The hinge carries a drop-out fuseholder at the foot of an outdoor insulator and passes on its 100 A; 100,000 a year. From the trunnion's axis, a steel pad 23 mm wide has its underside 39 mm up, ends 43 mm behind and takes an M10 bolt 58 mm behind, which also clamps a 32 mm terminal strap from below; two contact fingers, 12 mm wide and 21 mm either side of the middle, lie 41.5 mm up, with 4.2 mm holes 30 and 38 mm behind, and hang down 22 mm behind, backed by steel leaves. The trunnion has 15.6 mm stubs reaching 38 mm each side, a body 59 mm wide and two 16 mm radius cams, 57 mm across, which face back when it is closed and reach only 10 mm behind the axis once it is 110° open; it must lift out once 120° open, with a 23.4 mm wide flipper passing behind the axis, but until 110° rise under 1.5 mm when a fault kicks it up with 1 kN.

Pockets, shoulders and current path are wanted in one piece, so this is a bronze sand casting. Only its fits are machined, and the contact seats are tinned.

- **Pockets:** 15.9 mm wide and open at the top, so the stubs drop in and lift out. The cheeks are 61 mm apart, 1 mm clear of the trunnion's body on each side.
- **Shoulders:** they stand 6.5 mm in from the cheeks, over the cams, with 1 mm of radial clearance. The trunnion meets them after rising 1.3 mm.
- **Plate:** 6.5 mm thick between pad and terminal, 9 mm under the fingers. A keyway 23.3 mm wide and 2.5 mm deep fits the pad and stops the hinge turning; a milled seat below, 33 mm wide, does so for the terminal.
- **Gap:** 30 mm wide, it passes the flipper between the two finger seats.
- **Cheeks:** 5 mm thick. Beside the gap they are about 28 mm deep, and even without the plate's side strips the recoil gives 1,000 × 29.5 / (2 × 5 × 28² / 6) = 23 MPa.

CAD program (build123d, mm):

```python
"""Hinge."""

from functools import cache
from build123d import *

BOLT_X, BOLT_HOLE = 60, 11  # M10
PAD_SUNK, KEYWAY_Y = 2.5, 11.65  # a keyway for the pad keeps the hinge from turning
PIVOT = Vector(118, 0, 27.5)
CAST_DRAFT = 1
STOCK = 1.5
LOBE_X = -20.5
CAM_R = 16
HINGE_BACK, HINGE_TOP, HINGE_KINK, HINGE_WALL, HOOK_R, RIB_H = -70, 41.5, -31, 5, 17, 3
BACK_Y, CHEEK_Y, POCKET_D, TOP_STOCK = 17.5, 30.5, 15.875, 2.5
PLATE_T, SEAT_END, SEAT_Y, SEAT_R, BACKUP_SEAT = 9, -32, 16.5, 8, 12.7
GAP_X, GAP_Y = -40, 15  # a gap in the plate passes the thrown flipper
SHOULDER_X, SHOULDER_Y, SHOULDER_Z, CAM_GAP = (-16.5, -10.5), 24, 10, 1  # they hold the stubs down, and take the recoil
FINGER_T = 1.52
FINGER_R = 2
FINGER_Y = 21
RIVET_HOLE = 4.2
RIVET_X = (-38, -30)
PLATE_FRONT, PLATE_UNDER = LOBE_X - FINGER_T - FINGER_R, HINGE_TOP - PLATE_T
ALONG_Y = (-90, 0, 0)


def outline(corners):
    """A face through corners (x, y, radius)."""
    with BuildSketch() as face:
        with BuildLine():
            FilletPolyline([c[:2] for c in corners], radius=[c[2] for c in corners], close=True)
        make_face()
    return face.sketch


def drafted(side, half, edge=0):
    """A side view, drawn both ways from the parting plane y = 0, with an edge radius."""
    with BuildPart() as slab:
        with BuildSketch():
            add(side)
        extrude(amount=half, taper=CAST_DRAFT)
        if edge:
            fillet(slab.edges().group_by(Axis.Z)[-1], edge)
        mirror(about=Plane.XY)
    return slab.part.rotate(Axis.X, 90)


def prism(half_plan, z0, z1):
    """An upright prism on a plan that is symmetric about y = 0."""
    with BuildPart() as block:
        with BuildSketch(Plane.XY.offset(z0)):
            add(outline(half_plan + [(x, -y, r) for x, y, r in half_plan[::-1]]))
        extrude(amount=z1 - z0)
    return block.part


def hinge_plan(wall, front=50):
    """Half the plan of the room between the cheeks, widened by wall."""
    return [(HINGE_BACK - 30, BACK_Y + wall, 0), (HINGE_BACK - 1, BACK_Y + wall, 0), (HINGE_KINK, CHEEK_Y + wall, 20 + wall), (front, CHEEK_Y + wall, 0)]


def hinge_room():
    with BuildPart() as room:
        add(prism(hinge_plan(0), -60, PLATE_UNDER - STOCK))
        fillet(room.edges().group_by(Axis.Z)[-1], 2)
        add(prism([(GAP_X, GAP_Y, 2), (PLATE_FRONT, GAP_Y, 0), (PLATE_FRONT, CHEEK_Y, 0), (45, CHEEK_Y, 0)], 0, 80))
    return room.part


@cache
def cast_hinge():
    top, r = HINGE_TOP + TOP_STOCK, POCKET_D / 2 - TOP_STOCK
    side = outline([(HINGE_BACK, top, 0), (HINGE_BACK, 30, 4), (-42, 15, 60), (-7.5, -HOOK_R, HOOK_R), (HOOK_R, -HOOK_R, HOOK_R - 2),
                    (HOOK_R - 2.5, 25, 2.4), (r + 3.5, 25, 2.4), (r, -r, r - 0.5), (-r, -r, r - 0.5), (-r - 3, 20, 20), (-r - 3, top, 4)])
    slab = drafted(side, CHEEK_Y + HINGE_WALL + RIB_H, 1.5)
    with BuildPart() as rib:
        with BuildSketch(Plane.XZ):
            add(outline([(HINGE_BACK - 5, 50, 0), (-4, -5, 0), (4, 30, 0), (30, 30, 0), (30, -30, 0), (HINGE_BACK - 5, -30, 0)]))
        extrude(amount=2 * CHEEK_Y, both=True)
        add(prism([(HINGE_BACK, BACK_Y + 3, 0), (HINGE_KINK + 5, CHEEK_Y + HINGE_WALL + 2 * RIB_H, 0), (40, 2 * CHEEK_Y, 0)], -30, 30), mode=Mode.INTERSECT)
    with BuildPart() as shoulders:
        x0, x1 = SHOULDER_X
        with BuildSketch(Plane.XY.offset(SHOULDER_Z)):
            add(outline([(x0, SHOULDER_Y, 1.5), (x1, SHOULDER_Y, 1.5), (x1, CHEEK_Y + 1, 0), (x0 - 4, CHEEK_Y + 1, 0), (x0 - 4, CHEEK_Y, 0), (x0, CHEEK_Y, 2)]))
        extrude(amount=top)
        mirror(about=Plane.XZ)
        Cylinder(CAM_R + CAM_GAP, 4 * CHEEK_Y, rotation=ALONG_Y, mode=Mode.SUBTRACT)
    with BuildPart() as hinge:
        add(prism(hinge_plan(HINGE_WALL), -40, 60))
        add(rib.part)
        add(hinge_room(), mode=Mode.SUBTRACT)
        add(shoulders.part)
        add(slab, mode=Mode.INTERSECT)
    return hinge.part


with BuildPart() as hinge:
    add(cast_hinge())
    split(bisect_by=Plane.XY.offset(HINGE_TOP), keep=Keep.BOTTOM)
    with BuildSketch(Plane.XZ):
        SlotCenterPoint((0, HINGE_TOP), (0, 0), POCKET_D)
    extrude(amount=2 * CHEEK_Y, both=True, mode=Mode.SUBTRACT)
    add(prism([(2 * HINGE_BACK, SEAT_Y, 0), (SEAT_END, SEAT_Y, SEAT_R)], 0, PLATE_UNDER), mode=Mode.SUBTRACT)
    with BuildSketch(Plane.XY.offset(PLATE_UNDER)), Locations([((RIVET_X[0] + PLATE_FRONT) / 2, y) for y in (-FINGER_Y, FINGER_Y)]):
        SlotCenterToCenter(PLATE_FRONT - RIVET_X[0], BACKUP_SEAT)
    extrude(amount=-PLATE_T, mode=Mode.SUBTRACT)
    add(prism([(2 * HINGE_BACK, KEYWAY_Y, 0), (SEAT_END, KEYWAY_Y, SEAT_R)], HINGE_TOP - PAD_SUNK, HINGE_TOP), mode=Mode.SUBTRACT)
    with Locations((BOLT_X - PIVOT.X, 0, HINGE_TOP)):
        Hole(BOLT_HOLE / 2)
    with Locations([(x, y, HINGE_TOP) for x in RIVET_X for y in (-FINGER_Y, FINGER_Y)]):
        Hole(RIVET_HOLE / 2)

result = hinge.part
```
